Two inductive switches, M12 × 1 and 50 mm long, must be held side by side on the carriage of a gantry robot. Each is locked by two thin nuts, 18 mm across flats.

The seat is z = 0, with two M5 threads at x = 20, y = ±24. The switch axes run along x at z = 64, y = ±15.

The holder is used at two places. At one it stands upright, the switches face +x with their tips at x = 27.5, and a guide block on the seat begins at x = 30.5. At the other it hangs upside down, and the switches face −x with tips at x = −17.5.

Steel flags pass 2.5 mm from the tips. The carriage accelerates at up to 15 m/s², in oil mist. We need 240 a year, one design for both places.

An angle does this: a foot for the two screws and an upright for the two switches. It is symmetrical about y = 0, and the switches can be put through the upright from either side, so one piece serves both places.

I cut it from 3 mm S235 by laser, bend it once, tumble it and zinc plate it against the oil mist. The foot is 29 mm deep, which stops 1.5 mm short of the guide block. The upright is 78 mm high and 64 mm wide, so each 18 mm nut bears fully on the sheet.

The switch holes are 12.5 mm plain holes; the nuts set the gap to the flag. Stiffness is no problem. About 0.1 kg at 15 m/s² pushes with 1.5 N, and the upright bends by 1.5 × 64³/(3 × 210,000 × 144) = 0.004 mm.

The part in FreeCAD (millimetres):

```python
"""Switch bracket."""

import FreeCAD as App
import Part
from FreeCAD import Vector

X = Vector(1, 0, 0)
Z = Vector(0, 0, 1)
CLEAR = {3: 3.4, 4: 4.5, 5: 5.5, 6: 6.6, 8: 9, 10: 11, 12: 13.5, 14: 16}
SWITCH_BRACKET, SWITCH_T, SWITCH_Z, SWITCH_Y, SWITCH_SCREWS = (29, 64, 78), 3, 64, 15, (20, 24)
SWITCH_D = 12


def switch_bracket_holes(z=0):
    return [(SWITCH_SCREWS[0], side * SWITCH_SCREWS[1], z) for side in (-1, 1)]


def bore(shape, points, way, d, depth):
    return shape.cut([Part.makeCylinder(d / 2, depth, Vector(*point), way) for point in points])


def bent_path(points):
    """Straight lines joined by arcs, each arc given by its start, middle and end."""
    edges = [Part.LineSegment(points[0], points[1]).toShape()]
    for i in range(1, len(points) - 1, 3):
        first, middle, last, end = points[i:i + 4]
        edges.append(Part.Arc(first, middle, last).toShape())
        edges.append(Part.LineSegment(last, end).toShape())
    return edges


def bent_section(points, t, r):
    """Sheet whose outer face follows the points, which turn left, with bends of inner radius r."""
    corners = [Vector(x, 0, z) for x, z in points]
    normals = [Vector(0, -1, 0).cross(b - a).normalize() for a, b in zip(corners, corners[1:])]
    outer, inner = [corners[0]], [corners[0] + normals[0] * t]
    for corner, a, b in zip(corners[1:-1], normals, normals[1:]):
        centre = corner + (a + b) * ((r + t) / (1 + a.dot(b)))
        middle = (a + b).normalize()
        for side, radius in ((outer, r + t), (inner, r)):
            side.extend([centre - way * radius for way in (a, middle, b)])
    outer.append(corners[-1])
    inner.append(corners[-1] + normals[-1] * t)
    edges = bent_path(outer)
    edges.append(Part.LineSegment(outer[-1], inner[-1]).toShape())
    edges.extend(bent_path(inner[::-1]))
    edges.append(Part.LineSegment(inner[0], outer[0]).toShape())
    return Part.Face(Part.Wire(edges))


depth, width, height = SWITCH_BRACKET
section = bent_section([(0, height), (0, 0), (depth, 0)], SWITCH_T, SWITCH_T)
bracket = section.translated(Vector(0, -width / 2, 0)).extrude(Vector(0, width, 0))
bracket = bore(bracket, switch_bracket_holes(), Z, CLEAR[5], SWITCH_T)
bracket = bore(bracket, [(0, side * SWITCH_Y, SWITCH_Z) for side in (-1, 1)], X, SWITCH_D + 0.5, SWITCH_T)

result = bracket
Part.show(result)
```
